A milling spindle runs at 15,000 rpm in dirty water and grit. A lip seal closes its housing, but it will not last if the spray hits it directly. Design a guard that turns with the spindle and keeps the dirt off.

Measure from the housing's front face, z toward the cutter. The seal sits in a fixed round nose, 25 mm in diameter and 7 mm high. The spindle is 12 mm in diameter from z 2 to a 16 mm shoulder at z 10. The guard goes on from the motor end, before the spindle enters the housing. Four screw heads on the front face leave a circle of 35 mm diameter free.

It must not touch the housing, slip or unbalance the spindle. Forty are needed a year.

A flat disc would throw water outward but leave the seal's front open to spray from the side. I make it a cup that reaches back over the nose. Its skirt overlaps the nose by 6 mm with a gap of 0.3 mm, so dirt would have to travel back along a narrow, spinning gap to reach the seal. The gaps along the axis are 0.5 mm at the nose's end and 1 mm at the housing's face.

The bore is 11.97 mm on the 12 mm spindle, a light press fit up to the shoulder, with a lead-in on the side that goes on first. Nothing else holds it, so there is no screw to upset the balance.

On a spindle of 12 mm all the way from z 2, the bore would be 0.03 mm tight over the stretch where the seal's lips run and would scrape it, and a scored spindle leaks. I therefore ask the spindle's designer to have it ground to 11.9 mm from z 2 to z 7, which a 12 mm lip seal still takes (h11). The guard then passes there with 0.07 mm of play and grips only beyond the nose.

It is turned all over from aluminium 6061-T6, which keeps it light, and black anodised. At 29 mm in diameter it stays 3 mm clear of the screw heads.

CAD program (build123d, mm):

```python
"""Slinger. The housing's front face lies at z = 54 here; z points toward the cutter."""

import math
from build123d import *

def half_section(points):
    """The face to revolve about Z, through (r, z); (r, z, radius) is reached by an arc, counter-clockwise if positive."""
    edges = []
    for a, b in zip(points, points[1:] + points[:1]):
        p, q = Vector(a[0], 0, a[1]), Vector(b[0], 0, b[1])
        if len(b) > 2:
            rise = math.copysign(abs(b[2]) - math.sqrt(max(b[2] ** 2 - (q - p).length ** 2 / 4, 0)), b[2])
            edges.append(Edge.make_three_point_arc(p, (p + q) / 2 + Vector(q.Z - p.Z, 0, p.X - q.X).normalized() * rise, q))
        else:
            edges.append(Edge.make_line(p, q))
    return Face(Wire(edges))


SLINGER = [(12.8, 55), (14.5, 55), (14.5, 62), (12.5, 64), (6.3, 64), (5.985, 63.5), (5.985, 61.5), (12.8, 61.5)]
points = SLINGER

with BuildPart() as p:
    revolve(half_section(points), Axis.Z)

result = p.part
```
